The lamps of an underwater robot must be seen from all round, afloat and submerged. This part covers them and keeps the water out.

- It seats on a metal base with a flange 96 mm across; heights are from that seat.
- The base has a spigot 80.84 mm across, up to 14 mm, with an O-ring of 2 mm cord at 2 to 4.7 mm, made for an 81 mm bore, and an outside thread M78 x 1.5 from 17 to 27 mm.
- Ten lamps look outward at 37.6 mm; their tips reach a radius of 37.2.
- A thin disc, 75 across, is glued under the roof to keep light from going straight up.
- Load: 0.3 MPa from outside, for hours at a time.
- It is screwed on and off by hand, wet, and must not cut the O-ring.
- Sunlight and chlorinated water. Two a year.

It has to be clear, cut a thread and resist sunlight, so I turn it from cast acrylic rod and polish it. Two a year don't justify a mould.

Acrylic crazes under lasting stress, so I keep the stress low. The roof is 7 thick over a 76.5 bore: 0.75 × 0.3 × (38.25/7)² = 6.7 MPa at its edge. The loaded wall is thinnest round the seal, 3.5 mm, where the hoop stress is 0.3 × 44 / 3.5 = 3.8 MPa. At the lamps it is 5.75 thick, and their tips clear it by 1 mm.

The bores step down from the rim: 81 for the seal, then the M78 thread, then 76.5. So the wide part slides over the base's thread, and the O-ring touches only a polished bore. A 20° cone at the rim squeezes the ring in gently. Outside it is 88 across, plain enough to grip, and stands 58 high on its seat.

The part in build123d (millimetres):

```python
"""Beacon cover. Its rim, which meets the seat, is at z = 39; z points up."""

import math
from build123d import *

FINE = 1.5  # pitch of all threads from M12 up
GLAND = {2: (1.6, 2.7, 0.6), 2.5: (2, 3.3, 0.8), 3.5: (2.8, 4.7, 1.2)}  # O-ring cord: depth under the bore, width of the groove, rise of the lead-in
LEAD_IN = 20  # degrees, to ISO 3601-2
BEACON_R = 44
BEACON_H = 97
BEACON_FOOT_H = 35
BEACON_FLANGE_T = 4
BEACON_SEAT_R = 40.5
BEACON_THREAD = 78
BEACON_THREAD_Z = (56, 66)
BEACON_ROOF = 7


def half_section(*corners):
    """The half section (r, z) of a round piece; a third number chamfers that corner, or rounds it if negative."""
    with BuildSketch(Plane.XZ) as sketch:
        Polygon(*[c[:2] for c in corners], align=None)
        for r, z, *size in corners:
            if size:
                corner = sketch.vertices().sort_by_distance((r, z, 0))[0]
                chamfer(corner, size[0]) if size[0] > 0 else fillet(corner, -size[0])
    return sketch.sketch


def lead_in(bore_r, z, way, cord):
    """The corners of the cone that squeezes an O-ring into a bore, from its mouth at z, that way along z."""
    rise = GLAND[cord][2]
    return [(bore_r + rise, z), (bore_r, z + way * rise / math.tan(math.radians(LEAD_IN)))]


rim, roof, (z0, z1), crest = BEACON_FOOT_H + BEACON_FLANGE_T, BEACON_H - BEACON_ROOF, BEACON_THREAD_Z, BEACON_THREAD / 2
with BuildPart() as cover:
    revolve(half_section(*lead_in(BEACON_SEAT_R, rim, 1, 2)[::-1], (BEACON_R, rim, 0.4), (BEACON_R, BEACON_H, 1), (0, BEACON_H), (0, roof), (crest - FINE / 2, roof), (crest - FINE / 2, z1 + 2),
                         (crest, z1 + 2), (crest, z0 - 1), (BEACON_SEAT_R, z0 - 2.5)))

result = cover.part
```
